- Final-drive pinion of a small toy car, 100,000 a year.
- Meshes with a 24-tooth acetal gear, module 1, 25° pressure angle, 3.8 mm wide, at 16 mm between centres. It must give a 3:1 reduction.
- Sits on a cross axle, 4.7 mm over the tips with 1.86 mm arms, next to a beam. A belt drive takes up the space from 4.2 mm outside the beam's face.
- Turns at about 490 rpm without grease.
- Worst torque is 20 mN m, at which the belt ahead of it slips.
- Fitted and removed by a child's hand; room air, changing humidity.

Ratio and centre distance together call for 8 teeth. The lane leaves no room for a hub beside them, so the teeth run the full 3.8 mm width and the cross bore lies directly under them.

At 20 mN m the tooth force is 20 / 4 = 5 N. A root is 1.2 mm thick and the tooth 2.05 mm high, so bending at the tip gives about 11 MPa, which PA6 carries. It also runs well dry against acetal.

The weak spot is the ring between bore and tooth gap, about 0.5 mm at the corners of the cross. The four arms of the bore point at teeth, not at gaps, which keeps material over the middle of each arm.

PA6 swells in room air, so the bore is moulded 4.64 mm over the tips and still grips after conditioning. It is injection moulded through a pin gate.

The part in CadQuery (millimetres):

```python
"""Narrow pinion."""

from math import acos, cos, degrees, pi, radians, sin, tan
import cadquery as cq

PITCH = 8
GAP = 0.1  # each piece stands this far inside its grid cell
GRIP = 0.02  # interference of what a hand slides along an axle, as the system's pieces hold +-0.01
HALF_UNIT = PITCH / 2 - 2 * GAP
AXLE_D = 4.7
AXLE_ARM = 1.86
CROSS_D = AXLE_D - GRIP  # the system's cross bore grips an axle's tips only
CROSS_ARM = AXLE_ARM + GRIP  # its flanks are free, and carry the torque
SWELL = 0.04  # the most that a cross bore in PA6 opens in room air
PA6_CROSS_D = CROSS_D - SWELL  # as moulded; these pieces are conditioned before they are bagged
LEAD_IN = 0.3
MODULE = 1
PRESSURE_ANGLE = 25
ADDENDUM = 0.9
DEDENDUM = 1.15
TOOTH_THINNING = 0.1  # half the backlash of a pair
PINION_TEETH = 8


def step(a, length, angle):
    return a[0] + length * cos(radians(angle)), a[1] + length * sin(radians(angle))


def cross(across, arm, length):
    """A cross axle or its bore along z, about z = 0."""
    return (
        cq.Workplane("XY")
        .box(across + 1, arm, length)
        .union(cq.Workplane("XY").box(arm, across + 1, length))
        .intersect(cq.Workplane("XY").circle(across / 2).extrude(length / 2, both=True))
    )


def cross_bore(length, tips=CROSS_D):
    """A cross bore along z, about z = 0, with a lead-in at each mouth."""
    bore = cross(tips, CROSS_ARM, length)
    for side in (-1, 1):
        lead_in = cq.Solid.makeCone(
            1.4,
            1.4 + LEAD_IN,
            LEAD_IN,
            pnt=cq.Vector(0, 0, side * (length / 2 - LEAD_IN)),
            dir=cq.Vector(0, 0, side),
        )
        bore = bore.union(cq.Workplane(obj=lead_in))
    return bore


def toothed(teeth, module=MODULE, pressure_angle=PRESSURE_ANGLE):
    """Outline of a small spur gear: involute flanks as arcs, radial below the base circle."""
    pitch_r, angle = module * teeth / 2, radians(pressure_angle)
    base_r, root_r, tip_r = pitch_r * cos(angle), pitch_r - DEDENDUM * module, pitch_r + ADDENDUM * module
    middle_r = (base_r + tip_r) / 2

    def flank(r, side, middle):
        roll = acos(min(base_r / r, 1))
        half = (pi / 2 - TOOTH_THINNING) / teeth + tan(angle) - angle - tan(roll) + roll
        return step((0, 0), r, middle + side * degrees(half))

    outline = cq.Workplane("XY").moveTo(*flank(root_r, -1, 0))
    for k in range(teeth):
        middle = k * 360 / teeth
        if k > 0:
            outline = outline.lineTo(*flank(root_r, -1, middle))
        outline = (
            outline.lineTo(*flank(base_r, -1, middle))
            .threePointArc(flank(middle_r, -1, middle), flank(tip_r, -1, middle))
            .lineTo(*flank(tip_r, 1, middle))
            .threePointArc(flank(middle_r, 1, middle), flank(base_r, 1, middle))
            .lineTo(*flank(root_r, 1, middle))
        )
    return outline.close()


result = (
    toothed(PINION_TEETH)
    .extrude(HALF_UNIT / 2, both=True)
    .cut(cross_bore(HALF_UNIT, PA6_CROSS_D))
)
```
